We need one small part to join plastic side panels edge to edge, in two places on the ROV: tool skid to vehicle, six times, and stern shelf to vehicle, four times. That makes 120 a year.

The panels are 25 mm PP with flush outer faces. Each joint has a 9 mm hole in either panel, 50 mm apart, for M8 button head screws. The worst case is the vehicle on its hook with the skid hanging below: 60 kg at 3 g. Assume that only two of the six joints carry it, so 0.9 kN each. Part and screw heads together may stand out by 22 mm at most, or they lose the fender's cover. Sea water, and hands, will be on it every day.

A flat strap with two holes does it. In 316 it stands bare in sea water, and its hard face spreads the screw heads' pressure over the PP.

It's 22 wide and 3 thick, with 9 mm holes 50 apart. The weakest section, across a hole, is (22 − 9) × 3 = 39 mm², so 900 N gives 23 MPa against a yield of about 205. The width comes from the screw: a 14 mm head needs a seat all round.

With the 4.4 mm head it stands out by 7.4 mm, well inside the fender. The ends are full radii about the holes, so no corner catches a line. A laser cuts it complete, holes included, and tumbling takes off the sharp edges.

CAD program (build123d, mm):

```python
"""Link plate."""

from build123d import *

FRAME_HOLE = 9
LINK_PITCH, LINK_W, LINK_T = 50, 22, 3
UP = (0, 0, 1)
STARBOARD = (1, 0, 0)
UNDER_TOP = (Align.CENTER, Align.CENTER, Align.MAX)


def seat(point, way, across=None):
    """A place whose z axis points out of the work."""
    return Plane(point, x_dir=across, z_dir=way).location


def seats(points, z, way=UP):
    return [seat((x, y, z), way, STARBOARD) for x, y in points]


def drill(places, diameter, depth):
    with Locations(*places):
        Cylinder(diameter / 2, depth, align=UNDER_TOP, mode=Mode.SUBTRACT)


with BuildPart() as link:
    with BuildSketch():
        with Locations((LINK_PITCH / 2, 0)):
            SlotCenterToCenter(LINK_PITCH, LINK_W)
    extrude(amount=LINK_T)
    drill(seats([(0, 0), (LINK_PITCH, 0)], LINK_T), FRAME_HOLE, LINK_T)

result = link.part
```
